- Supports the free end of an axle under a forklift's mast head, beside a pulley that guides hoses.
- Datum: the axle's axis at its end face. The face has an M16 thread; beyond it the space is free.
- The head's flat underside lies 121 above. Only a strip from 35 to 98 mm behind the axis is there to fix to.
- Hoses pull down with up to 300 N.
- The axle's other end carries the lifting chain, with 24 kN at full load, and is held by a 35 mm plate whose middle lies 41 mm beside the chain. Plate and axle bend, so that this end, left free, sinks by about 0.2 mm, and the stay must follow without harm.
- It comes off with the pulley for service.
- One per truck, 200 a year.

The head has no steel above the axle, so the stay has to reach back as well as up. It is an angle of 6 mm S235, laser-cut, bent once and tumbled.

The flange is 40 mm wide and ends 35 mm behind the axis, at the strip's edge. Two M8 screws, 26 mm apart in line away from the pulley, hold it under the head. From there the upright leg widens and slants forward to the axle, where a 17.5 mm hole takes an M16 bolt. Its clamping also keeps the leg from turning.

The thin flange is deliberate, and so is its length of 110 mm: it has to follow the axle. One of 28 by 70 mm, with its nearer screw 29 mm from the leg, would hold back against the 0.2 mm of sinking with about 1,560 N and see 270 MPa from that alone, past the 235 MPa at which S235 yields. Here the screws sit 72 and 98 mm from the axle's end face, so the nearer one is 69 mm from the leg. The flange sees about 80 MPa from the sinking and 86 MPa from the hoses' 300 N, together 166 MPa. A much thicker one would start to carry the chain's load.

The mast head's designer is asked to put the two M8 threads where these screws are: 55 mm behind the axis, and 72 and 98 mm from the axle's end face.

The model, in FreeCAD:

```python
"""Pulley stay. Holds the inner end of the hose pulley's axle; its flange is screwed under the mast head.

Drawn where it sits in the truck: x forward, y to the left, z up. The middle of the axle's end face is at (1185, 127.4, 1785), and the pulley lies on +y of it.
"""

import math
import FreeCAD as App
import Part
from FreeCAD import Vector

FAR = (-3000, 3000)
CLEAR = {3: 3.4, 4: 4.5, 5: 5.5, 6: 6.6, 8: 9, 10: 11, 12: 13.5, 16: 17.5, 20: 22}
BEARING_W = 30.2
CROWN_Z = (1906, 1981)
SHEAVE_AT = (1185, 1785)
CHAIN_Y = 236
HOSE_PULLEY_W = 84
AXLE_COLLAR, STAY_T, STAY_X = (3.5, 6), 6, (1110, 1150)  # collar: room beyond a pulley's width, and thickness
STAY_Y = CHAIN_Y - BEARING_W / 2 - HOSE_PULLEY_W - sum(AXLE_COLLAR)
STAY_SCREWS = [(sum(STAY_X) / 2, STAY_Y - reach) for reach in (72, 98)]  # far from the leg, so that the flange can follow the axle as it sinks
EX, EY, EZ = Vector(1, 0, 0), Vector(0, 1, 0), Vector(0, 0, 1)
AXES = {"x": EX, "y": EY, "z": EZ}


def spot(axis, level, place):
    """The point at a level along an axis; place is (y, z), (x, z) or (x, y)."""
    u, v = place[:2]
    return Vector(*{"x": (level, u, v), "y": (u, level, v), "z": (u, v, level)}[axis])


def rounded_edges(points, radii):
    """Lines through the points, with an arc at each corner that has a radius."""
    runs = []
    for k, (p, r) in enumerate(zip(points, radii)):
        if not r:
            runs.append([p])
            continue
        a, b = (points[k - 1] - p).normalize(), (points[(k + 1) % len(points)] - p).normalize()
        half = a.getAngle(b) / 2
        runs.append([p + a * (r / math.tan(half)), p + (a + b).normalize() * (r / math.sin(half) - r), p + b * (r / math.tan(half))])
    edges = []
    for run, following in zip(runs, runs[1:] + runs[:1]):
        if len(run) == 3:
            edges.append(Part.Arc(*run).toShape())
        if (following[0] - run[-1]).Length > 1e-6:
            edges.append(Part.LineSegment(run[-1], following[0]).toShape())
    return edges


def sketch(axis, level, corners):
    """A face from corners (u, v) or (u, v, radius)."""
    return Part.Face(Part.Wire(rounded_edges([spot(axis, level, c) for c in corners], [c[2] if len(c) > 2 else 0 for c in corners])))


def prism(axis, span, corners):
    return sketch(axis, span[0], corners).extrude(AXES[axis] * (span[1] - span[0]))


def rounds(axis, span, d, places):
    low, high = span
    return [Part.makeCylinder(d / 2, high - low, spot(axis, low, p), AXES[axis]) for p in places]


(x, z), top = SHEAVE_AT, CROWN_Z[0]
section = [
    (STAY_Y, z - 26),
    (STAY_Y, top, 2 * STAY_T),
    (STAY_Y - 110, top),
    (STAY_Y - 110, top - STAY_T),
    (STAY_Y - STAY_T, top - STAY_T, STAY_T),
    (STAY_Y - STAY_T, z - 26),
]
stay = prism("x", (STAY_X[0], x + 30), section)
stay = stay.common(prism("y", FAR, [(STAY_X[0], top), (STAY_X[0], 1855), (x - 8, z - 26, 20), (x + 30, z - 26, 20), (x + 30, z + 25, 30), (STAY_X[1], top - 24), (STAY_X[1], top)]))
for hole in rounds("y", FAR, CLEAR[16], [SHEAVE_AT]) + rounds("z", FAR, CLEAR[8], STAY_SCREWS):
    stay = stay.cut(hole)

result = stay.removeSplitter()
Part.show(result)
```
